Two upright posts, one at each side of a thin back plate, join the helper's handle to the pelvis beam and keep the plate from bending. Please design one that fits both sides; we need 120 a year.

Measure height from the hip axis and depth rearward from the plate. The handle is a 30 mm aluminium tube that runs across, its centre 182 high and 15 deep, touching the plate. The beam fills heights 97.3 to 161.3, to a depth of 22.2. M5 screws come from the front: through plate and beam at 102.3 and 156.3, and through the plate alone at 215, 335 and 455.

A helper may pull 600 N fore and aft on a grip 221 mm above the tube, which twists the tube in the post with 133 N m. Between the electronics cover and the plate's edge there is 19 mm of width.

The pull enters at the tube and leaves through the beam, so the post is deepest at the tube. It is milled from 10 mm 6061, which welds to the handle's tube.

A notch, open toward the plate, hooks over the tube, and its rounded inner corner follows the tube. The tube is welded in from both sides. There the post is 70 mm deep, which leaves 40 mm of metal behind the tube. The plate in front can't be relied on to share the bending, as its screws may slip in their clearance holes. In a post 49 mm deep, the 19 mm behind the tube would see 221 N/mm² alone, nearly twice the 115 or so at which 6061 yields beside a weld; the 40 mm see 50. The upper beam screw, 11 mm below the tube and so in softened metal too, asks for more still: beside its thread only 5 mm of the width is left, and with 25 mm of depth that would see 283 N/mm² under 148 N m. So the post keeps its 70 mm down to a height of 150 mm, which leaves 48 mm behind the beam and brings 78 N/mm² at most. The designer of the cables is asked to lead those that cross behind the post 21 mm further back, to clear it. Above the tube the depth comes back to 49 mm at a height of 215 mm, and from there it tapers, as the bending falls off, to 15 mm at the top, 470 mm high. A window of 20 × 96 mm lightens the web between two screws.

Below the tube the post lies against the beam's rear face, and runs 1.5 mm past the beam's top before it steps back. The two long screws find blind threads there, 12 mm deep; the three short ones have blind threads 11 mm deep in the front edge. The post is the same on both faces, so one part serves left and right.

The part in FreeCAD (millimetres):

```python
"""Back post. Stiffens the back plate. The handle is welded into its notch from both sides.

It lies on its side: x is the depth behind the plate, y the height above the hip axis."""

import math
import FreeCAD as App
import Part
from FreeCAD import Vector

POST_THREAD = (5, 11)
LONG_THREAD = (5, 12)  # the long screws reach 10.8 into the post
ARM_ANGLE, ARM_L = 52, 210  # from the hip axis to the beam's middle: the angle from the vertical, and the length
BEAM_Y, BEAM_Z = ARM_L * math.sin(math.radians(ARM_ANGLE)), ARM_L * math.cos(math.radians(ARM_ANGLE))
SLIDE_T = 16
SLIDE_PLAY = 0.2
BEAM_H = 64
BEAM_WEB = 6
BEAM_SCREW_Z = 27
PLATE_REAR = BEAM_Y - SLIDE_T / 2 - SLIDE_PLAY
BEAM_REAR = BEAM_Y + SLIDE_T / 2 + BEAM_WEB
POST_T = 10
POST_DEEP = 36
POST_TOP = 470
POST_SCREWS = (215, 335, 455)
POST_NECK, POST_WINDOW = 70, (18, 275, 20, 96)  # its depth at the handle, from the plate; the window's place and size
NECK_FROM, POST_WAIST = 150, 49  # the neck's lower end, below the upper beam screw; the depth above the handle, at the first short screw
HANDLE_D = 30
HANDLE_Z = 182
PITCH = {3: 0.5, 4: 0.7, 5: 0.8, 6: 1, 8: 1.25}


def tapped(d, deep, start):
    """A blind thread with its deeper core hole."""
    along = Vector(1, 0, 0)
    thread = Part.makeCylinder(d / 2, deep, start, along)
    core = Part.makeCylinder((d - PITCH[d]) / 2, deep + 2.5 * PITCH[d], start, along)
    return thread.fuse(core).removeSplitter()


def corners(shape, *points):
    """The upright edges at these points of the outline."""
    return [min(shape.Edges, key=lambda e: e.CenterOfMass.distanceToPoint(Vector(x, y, 0))) for x, y in points]


def slot(x, y, width, length):
    """An upright slot through the post, with round ends."""
    r, h, z = width / 2, (length - width) / 2, -POST_T
    a, b = Vector(x + r, y - h, z), Vector(x + r, y + h, z)
    c, d = Vector(x - r, y + h, z), Vector(x - r, y - h, z)
    wire = Part.Wire([
        Part.LineSegment(a, b).toShape(),
        Part.Arc(b, Vector(x, y + h + r, z), c).toShape(),
        Part.LineSegment(c, d).toShape(),
        Part.Arc(d, Vector(x, y - h - r, z), a).toShape(),
    ])
    return Part.Face(wire).extrude(Vector(0, 0, 2 * POST_T))


beam, low, high = BEAM_REAR - PLATE_REAR, BEAM_Z - BEAM_H / 2, BEAM_Z + BEAM_H / 2 + 4.5
points = [(beam, low - 2), (POST_DEEP, low - 2), (POST_NECK, NECK_FROM), (POST_NECK, HANDLE_Z + HANDLE_D / 2), (POST_WAIST, POST_SCREWS[0]), (15, POST_TOP), (0, POST_TOP), (0, HANDLE_Z + HANDLE_D / 2), (HANDLE_D, HANDLE_Z + HANDLE_D / 2), (HANDLE_D, high), (beam, high - 3)]
outline = Part.makePolygon([Vector(x, y, -POST_T / 2) for x, y in points + points[:1]])
post = Part.Face(outline).extrude(Vector(0, 0, POST_T))
post = post.makeFillet(HANDLE_D / 2 - 0.5, corners(post, (HANDLE_D, HANDLE_Z + HANDLE_D / 2)))
post = post.makeFillet(5, corners(post, (HANDLE_D, high)))
post = post.makeFillet(6, corners(post, (POST_DEEP, low - 2), (POST_NECK, NECK_FROM), (POST_NECK, HANDLE_Z + HANDLE_D / 2), (POST_WAIST, POST_SCREWS[0]), (15, POST_TOP)))
post = post.cut(slot(*POST_WINDOW))
for z in POST_SCREWS:
    post = post.cut(tapped(*POST_THREAD, Vector(0, z, 0)))
for z in (BEAM_Z - BEAM_SCREW_Z, BEAM_Z + BEAM_SCREW_Z):
    post = post.cut(tapped(*LONG_THREAD, Vector(beam, z, 0)))

result = post.removeSplitter()
Part.show(result)
```
